A small fan under the lid of a steam steriliser stirs the air while bottles cool. Design its wheel. Heights are measured down from the lid's underside.

- Shaft: 6 mm, with a shoulder at 8 mm, then 9 mm of length with a flat 2.5 mm from the axis and an M6 thread. A lock nut 6 mm high goes on below the wheel.
- Motor: 20 W.
- The wheel runs in a fixed guard, 147 mm inside diameter, with its floor at 32 mm. Three 8 mm spacers stand in it, 68 mm from the axis. Air enters through slots in that floor, between 16 and 62 mm radius, and leaves through windows in the side from 6 to 18 mm down.
- Steam to 135 °C, vacuum, splashed media.
- It must come off for cleaning.

A casting or a welded wheel is more than a 20 W stirrer needs. This one is a single piece of 1.2 mm 316L, laser cut and bent.

Six arms run out from a 52 mm disc. Each carries a blade 26 mm long, bent down 16 mm. The blades are flat and radial, so they draw air in at the middle and throw it out towards the side windows.

The wheel reaches 62 mm radius and clears the guard's spacers by about 2 mm. The blades hang from 8 to 24 mm below the lid, which leaves 8 mm over the guard's floor.

Each arm joins only the flat foot of its blade and stops where the bend begins, so the bend is free at its end and does not tear.

The centre hole is D-shaped, with its flat 2.6 mm from the axis, so the shaft's flat drives the wheel and the nut only holds it on.

CAD program (CadQuery, mm):

```python
"""Fan wheel. z = 0 is its upper face, 8 mm below the lid's underside; z points up."""

import cadquery as cq

PANEL_T = 1.2
BEND_R = 2 * PANEL_T

wheel = (
    cq.Workplane("XY")
    .circle(26)
    .circle(3.1)
    .extrude(-PANEL_T)
)
# drives on the shaft's flat
wheel = wheel.union(cq.Workplane("XY").center(4.6, 0).rect(4, 6).extrude(-PANEL_T))

arm = cq.Workplane("XY").center(26, -8.2).rect(16, 11.6).extrude(-PANEL_T)
blade = (
    cq.Workplane("YZ", origin=(34, 0, 0))
    .moveTo(0, -16)
    .lineTo(0, -BEND_R)
    .tangentArcPoint((-BEND_R, 0), relative=False)
    .lineTo(-14, 0)
    .lineTo(-14, -PANEL_T)
    .lineTo(-BEND_R, -PANEL_T)
    .tangentArcPoint((-PANEL_T, -BEND_R), relative=False)
    .lineTo(-PANEL_T, -16)
    .close()
    .extrude(26)
)
blade = arm.union(blade)

for k in range(6):
    wheel = wheel.union(blade.rotate((0, 0, 0), (0, 0, 1), 60 * k))

result = wheel
```
